We need the standing part of a sack-lifting arm, 200 a year. It carries everything above it: up to 6.6 kN·m of tilt from any side, as the arm swings all the way round, and about 3 kN of weight.

Heights are from the floor. It is welded on a base plate whose top is at 19 mm, with four gussets. At 1,540 mm a turned neck is welded on; the neck is 215.9 mm outside, must end up flush, and has a spigot Ø199.4 × 10 mm that points down. A 12 mm air hose comes in from an air unit, whose shelf is welded on behind at 1,250 mm, and runs up inside. Its M20 × 1.5 gland sits at 1,400 mm, 16° round from the air unit. The shed is dusty and unheated. At the top, lean should stay within a couple of millimetres.

The neck fixes the outside at 215.9 mm, and its spigot wants a bore just over 199.4. Stock tube of that size with a wall of 7.94 mm has a bore of 200.0, which leaves the spigot 0.6 mm of play. That is the nominal size: structural tube may stray by 1% outside, over 2 mm. So each tube's top end is gauged, and only one within 0.5 mm of 215.9 outside is taken, or the neck wouldn't end up flush. If its bore is under 199.5, it is bored to 199.6, 12 mm deep, and no wider, to spare the wall.

The section modulus is 260 cm³, so 6.6 kN·m gives 25 MPa. Even three times that at the edge of the gland's hole is 76 MPa, well under the 235 of plain S235; a stronger steel would be no stiffer. The neck's weld has less to spare: half a turn of the arm reverses the load, which makes a range of 51 MPa where the weld bears 52 without end. A tube 1% small outside and bored to 199.6 would bring 57; one within 0.5 mm stays at 51. Over its length the top leans 1.3 mm.

The pipe is sawn square to 1,521 mm, from the base plate to the neck. Besides boring a tight top end, the only other work is one hole, tapped M20 × 1.5 straight into the wall, which holds five turns of thread. The open bore is the hose's way up.

CAD program (FreeCAD, mm):

```python
"""Column. Its foot is on z = 0, the base plate's top, 19.05 over the floor; the air unit stands toward +y, at 90 degrees."""

from math import cos, radians, sin

import FreeCAD as App
import Part
from FreeCAD import Vector

PLATE_19 = 19.05
COLUMN_D = 215.9
COLUMN_WALL = 7.938
NECK_Z = 1540
COLUMN_L = NECK_Z - PLATE_19
GLAND_Z = 1400
GLAND_ANGLE = 106
GLAND_D = 20


def polar(r, angle):
    return r * cos(radians(angle)), r * sin(radians(angle))


column = Part.makeCylinder(COLUMN_D / 2, COLUMN_L)
column = column.cut(Part.makeCylinder(COLUMN_D / 2 - COLUMN_WALL, COLUMN_L))
gland = Part.makeCylinder(
    GLAND_D / 2, COLUMN_D, Vector(0, 0, GLAND_Z - PLATE_19), Vector(*polar(1, GLAND_ANGLE), 0)
)
column = column.cut(gland)

result = column
Part.show(result)
```
